- Turns water from a hose through 90° and shoots it at a turbine's vanes.
- Datum: the crossing of the two bores.
- Hose: 8 mm bore, 12 mm outside, soft, held by a 7 mm wide clamp. It arrives square to the jet and ends 7 mm from the datum.
- Turbine cover, of ABS: a socket whose face is 5.5 mm from the datum along the jet. Its bore tapers from 8.4 mm at the face to 8.2 mm, 8 mm further in. The part stays there for good.
- Water: 2.4 to 3.4 bar. The jet may use about 13 l/min at 2.4 bar, before losses.
- Reaction of the jet: up to 6.5 N, pushing the part out of its socket.
- Chlorinated pool water, in shade.
- 30,000 a year.

At 2.4 bar water leaves at √(2 × 240,000/1000) = 21.9 m/s. Thirteen litres a minute at that speed need 9.9 mm², so the jet should be 3.5 mm, or 9.6 mm², at its exit.

The part is ABS like the cover, so the two can be glued. The leg follows the socket's taper with about 0.06 mm a side for the glue, and a shoulder stops it at the face. The bond covers some 200 mm², so 6.5 N loads it with only 0.03 MPa.

The hose leg is a 16 mm barb. Its 8.4 mm stem stretches the hose slightly, and a ridge near the end holds it behind the clamp.

I mould it with the parting through both axes and one straight core pin in each bore. The jet opens by 0.6° toward its exit so that its pin can draw, from 3.2 mm at the datum to 3.5 mm at the exit. If it were 3.5 mm at the datum, it would be 3.8 mm, or 11.2 mm², at the exit: running full it would take 14.8 l/min at 2.4 bar before losses, 14% too much, and push back with 7.6 N at 3.4 bar. The outside of the bend is rounded.

CAD program (FreeCAD, mm):

```python
"""Turbine elbow."""

import math
import FreeCAD as App
import Part
from FreeCAD import Vector

DRAFT = 1
ELBOW_LEG_D = 8
ELBOW_FROM = 5.5
ELBOW_TO = 13.5
TURBINE_JET_D = 3.5  # at its exit, the widest point of its taper
HOSE_BORE = 8
BARB_L = 16
BARB_BORE = 5.2
ELBOW_PORT = 7
FORWARD = Vector(1, 0, 0)
LEFT = Vector(0, 1, 0)


def slope(length, degrees=DRAFT):
    """How far a drafted face leans over that length."""
    return length * math.tan(math.radians(degrees))


def barb(start):
    """Corners of a barb for the 8 mm hoses, from start to its tip on the axis."""
    r = HOSE_BORE / 2 + 0.2  # it stretches the hose
    return [(r, start), (r, start + BARB_L - 6), (r + 0.45, start + BARB_L - 6), (r - 0.7, start + BARB_L), (0, start + BARB_L)]


def core_pin(d, tip, mouth):
    """Corners of a cored bore of diameter d at its tip, which opens toward its mouth."""
    return [(0, tip), (d / 2, tip), (d / 2 + slope(abs(mouth - tip), 0.6), mouth), (0, mouth)]


def round_feature(points, way):
    """A round piece about the axis that runs that way from the origin, from (radius, height) corners."""
    corners = [Vector(0, 0, -r) + way * h for r, h in points]
    face = Part.Face(Part.makePolygon(corners + corners[:1]))
    return face.revolve(Vector(0, 0, 0), way, 360)


leg = ELBOW_LEG_D / 2
body = round_feature([(0, -5), (5.2, -5), (5.2, ELBOW_PORT), *barb(ELBOW_PORT)], LEFT)
rim = [e for e in body.Edges if isinstance(e.Curve, Part.Circle) and abs(e.CenterOfMass.y + 5) < 0.01]
body = body.makeFillet(2.5, rim)
outlet = round_feature([(0, 0), (leg + 0.9, 0), (leg + 0.9, ELBOW_FROM), (leg + 0.12, ELBOW_FROM), (leg + 0.04, ELBOW_TO - 0.6), (leg - 0.6, ELBOW_TO), (0, ELBOW_TO)], FORWARD)
elbow = body.fuse(outlet).removeSplitter()

elbow = elbow.cut(round_feature(core_pin(BARB_BORE - 0.3, -2.4, ELBOW_PORT + BARB_L), LEFT))
elbow = elbow.cut(Part.makeCone(TURBINE_JET_D / 2 - slope(ELBOW_TO, 0.6), TURBINE_JET_D / 2, ELBOW_TO, Vector(0, 0, 0), FORWARD))

result = elbow
Part.show(result)
```
